The hub joins an encoder's glass disc and turn-counting magnet to the rear end of a servo motor's shaft, turning at up to 3000 rpm. Heights are from the shaft's shoulder: a stub 9.99 mm across stands 7.5 high with an M4 thread, a 2 mm pin 7 mm off the axis stands 2.5 high, and a shim of 0.3 to 0.7 mm lies under the hub; with a 0.5 mm shim the disc, 42 mm outside, 17 mm bore and 1 mm thick, must sit at 12 mm. The disc is centred by its track under a camera before it is bonded, the magnet is a 14 × 8 × 3 mm ring, the M4 × 10 cap screw has a 7 mm head 4 mm high, a fixed circuit board begins at 15.5 mm, and the hub passes through a 20 mm opening below the disc; 40,000 a year.

A round part with a close bore and a true face is quickest to turn from bar, here 6061-T6, which adds little inertia.

The bore is 10 H6, so the stub centres the hub within about 0.01 mm. The 18 mm skirt clears the opening by 1 mm all round. Above it a 30 mm flange, 2 mm thick, gives the disc a flat seat. The boss inside the disc is 16.6 mm, which leaves 0.2 mm all round for nudging the disc true.

A pocket 14.1 mm wide and 3 deep takes the magnet. The screw's head sits inside the magnet's 8 mm bore, on a 2 mm web. The screw then has 7.5 mm in the stub, and its head ends 1.5 mm below the board.

The pin's hole is 2.1 mm wide and 3 deep, so the pin never bottoms with the thinnest shim. The web also stays clear of the stub's end, so the hub always seats on the shim.

The model, in CadQuery:

```python
"""Encoder hub. The shaft's shoulder is at z = 114.5, and z rises toward the circuit board."""

import cadquery as cq

TAIL_D = 18
STUB_D = 10
STUB_AT = 114.5
STUB_L = 7.5
PIN_D = 2
PIN_AT = (0, 7)
PIN_IN_HUB = 3
PIN_PLAY = 0.1
DISC_BORE = 17
DISC_T = 1
DISC_AT = 126.5
HUB_FLANGE_D = 30
HUB_SEAT = 124.5
HUB_HOLE = 4.5
DISC_PLAY = 0.4  # room to centre the disc by its track before it is bonded
SHIM_T = 0.5
COUNT_MAGNET = (8, 14, 3)
HUB_AT = STUB_AT + SHIM_T

boss, top = (DISC_BORE - DISC_PLAY) / 2, DISC_AT + DISC_T
r = COUNT_MAGNET[1] / 2 + 0.05

hub = (
    cq.Workplane("XZ")
    # outside
    .moveTo(boss - 0.3, top)
    .lineTo(boss, top - 0.3)
    .lineTo(boss, DISC_AT)
    .lineTo(HUB_FLANGE_D / 2 - 0.3, DISC_AT)
    .lineTo(HUB_FLANGE_D / 2, DISC_AT - 0.3)
    .lineTo(HUB_FLANGE_D / 2, DISC_AT - 2)
    # skirt
    .lineTo(TAIL_D / 2 + 1, DISC_AT - 2)
    .tangentArcPoint((TAIL_D / 2, DISC_AT - 3), relative=False)
    .lineTo(TAIL_D / 2, HUB_AT + 0.3)
    .lineTo(TAIL_D / 2 - 0.3, HUB_AT)
    # bore
    .lineTo(STUB_D / 2 + 0.4, HUB_AT)
    .lineTo(STUB_D / 2, HUB_AT + 0.4)
    .lineTo(STUB_D / 2, STUB_AT + STUB_L + 0.5)
    .lineTo(HUB_HOLE / 2, STUB_AT + STUB_L + 0.5)
    # pocket
    .lineTo(HUB_HOLE / 2, HUB_SEAT)
    .lineTo(r, HUB_SEAT)
    .lineTo(r, top - 0.3)
    .lineTo(r + 0.3, top)
    .close()
    .revolve(360, (0, 0, 0), (0, 1, 0))
)

pin_hole = (
    cq.Workplane("XY", origin=(0, 0, HUB_AT))
    .pushPoints([PIN_AT])
    .circle((PIN_D + PIN_PLAY) / 2)
    .extrude(PIN_IN_HUB)
)

result = hub.cut(pin_hole)
```
